A spring-loaded plunger presses a current shoe onto a conductor rail; this part guides it. Heights are from the lower edge of the upright mounting plate, which is 100 high and stands 30 behind the plunger's axis.

- Plunger: 48 diameter, its upper end at −36 when fully down. It rises 30.
- From there a 24 mm stem goes up to a 48 mm head, which must come to rest at +50 and so stop the fall.
- A spring of 32 outside diameter sits round the stem and pushes up against a seat at +40, with 120 N at most.
- An M10 bolt enters from the front at −49 and runs in the plunger's groove. It needs a nut 16 across flats, welded on.
- The shoe's plate rises to −76.
- Dusty; packed with grease. 180 a year.

Spring seat and head stop lie only 10 mm apart, so one inner web serves both. I turn the part from 60 mm S235 bar and bore it from each end, leaving that web with a 24.5 hole for the stem. At 60 the outside just touches the mounting plate, ready for welding.

The bores are 48.5, half a millimetre over the plunger, which leaves room for grease and for dust. The length is 160: the lower end stays 10 above the risen shoe plate, and the upper bore guides the head.

With the stem's hole alone, the web would trap the grease. A full rise of 30 has to push 41 cm³ of it out from under the web, and through gaps of only 0.25 the shoe would stick instead of following its rail. So I drill four 6 mm holes through the web on a 40 mm circle, 1 mm outside the spring; the grease passes into the room that the rising head leaves above, which is just as large. The head covers the holes at rest and frees them as it lifts.

The wall is 5.75, too thin for a lasting M10 thread, hence the nut. A flat milled 1.5 deep seats it. That makes the flat 18.7 wide, just over the nut's 18.5 across corners. An 11 mm hole lets the bolt through.

The model, in CadQuery:

```python
"""Sleeve, upright about z. Its lower end lies on z = 0, which is -66 in the brief's heights; the front is -Y."""

import cadquery as cq

LEAD_IN = 1
SLEEVE_D = 60
SLEEVE_L = 160
SLEEVE_BORE = 48.5
SLEEVE_FLAT = 1.5
WEB_AT, WEB_T, WEB_BORE = 106, 10, 24.5  # the spring's seat inside the sleeve
GREASE_HOLE, GREASE_CIRCLE = 6, 40  # four holes let the grease through the web, outside the spring
GUIDE_AT = 17
GUIDE_SEAT = 20
CLEAR = {4: 4.5, 5: 5.5, 6: 6.6, 8: 9, 10: 11}


bore, top = SLEEVE_BORE / 2, WEB_AT + WEB_T
inside = (
    cq.Workplane("XZ")
    .polyline([(0, 0), (bore + LEAD_IN, 0), (bore, LEAD_IN), (bore, WEB_AT), (WEB_BORE / 2, WEB_AT), (WEB_BORE / 2, top), (bore, top),
               (bore, SLEEVE_L - LEAD_IN), (bore + LEAD_IN, SLEEVE_L), (0, SLEEVE_L)])
    .close()
    .revolve(360, (0, 0, 0), (0, 1, 0))
)
grease_holes = (
    cq.Workplane("XY", origin=(0, 0, WEB_AT))
    .polarArray(GREASE_CIRCLE / 2, 0, 360, 4)
    .circle(GREASE_HOLE / 2)
    .extrude(WEB_T)
)
guide = cq.Workplane("XZ", origin=(0, SLEEVE_FLAT - SLEEVE_D / 2, GUIDE_AT))

sleeve = (
    cq.Workplane("XY")
    .circle(SLEEVE_D / 2)
    .extrude(SLEEVE_L)
    .edges("%CIRCLE")
    .chamfer(LEAD_IN / 2)
    .cut(inside)
    .cut(grease_holes)
    .cut(guide.rect(SLEEVE_D, GUIDE_SEAT).extrude(SLEEVE_FLAT))  # seat of the welded nut
    .cut(guide.circle(CLEAR[10] / 2).extrude(-SLEEVE_D / 2))
)

result = sleeve
```
